Play between a carriage's wheels and its rail is taken out by moving two of the four wheels sideways. This piece does that, and it also keeps the wheel at its distance from the carriage plate.

- Datum: the centre of a 7.144 mm reamed hole in the plate, which is 3 mm thick.
- The wheel's M5 screw passes through the piece. Its 8.7 mm head must clamp the top of the plate.
- Below the plate, a 10 mm washer face lies 6 mm under the plate's underside. The piece fills that distance and is clamped there.
- The wheel must be able to shift at least 0.5 mm to either side of the datum.
- It is set with a thin spanner while the screw is loose, then stays put.
- Wheel load: 12.5 N along the screw, in a dry room.
- Volume: 400 a year.

The piece has to turn in the plate and carry the screw off centre, so it is a hexagon with a round collar and an offset bore. It starts as 8 mm stainless 303 hexagon bar, which brings the spanner flats with it. The collar and ends are turned, and the bore is drilled in a jig.

The hexagon is 6 mm high, the whole distance to the washer. The 7.1 mm collar has 0.04 mm of play in the reamed hole. It is 2.5 mm long and ends 0.5 mm below the plate's top, so the screw head bears on the plate, at full throw by only 0.13 mm on one side.

The throw is a compromise. With a 5.1 mm bore, 0.65 mm leaves a wall of 1.0 - 0.65 = 0.35 mm at the collar's thin side. A throw of 0.8 mm would leave only 0.2 mm. The wheel moves 0.65 mm either way, against the 0.5 mm asked.

CAD program (CadQuery, mm):

```python
"""Eccentric spacer. Origin on the axis of the plate's hole, at the washer's face, 6 below the plate's underside; Z points up to the plate."""

import math

import cadquery as cq

LEAD_IN = 0.3
SPACER_H = 6
SPACER_BORE = 5.1
ECCENTRIC_AF, COLLAR_D, COLLAR_H = 8, 7.1, 2.5  # the collar has 0.04 of play
THROW = 0.65  # 0.8 would leave a skin of 0.2 beside the bore
across_flats = ECCENTRIC_AF
collar_d = COLLAR_D
lead_in = LEAD_IN / 2
throw = THROW
bore = SPACER_BORE

bush = (
    cq.Workplane("XY")
    .polygon(6, across_flats / math.cos(math.pi / 6))
    .extrude(SPACER_H)
    .faces(">Z")
    .workplane(origin=(0, 0, 0))
    .circle(collar_d / 2)
    .extrude(COLLAR_H)
    .faces(">Z")
    .edges()
    .chamfer(lead_in)
    .faces(">Z")
    .workplane(origin=(throw, 0, 0))
    .hole(bore)
)

result = bush
```
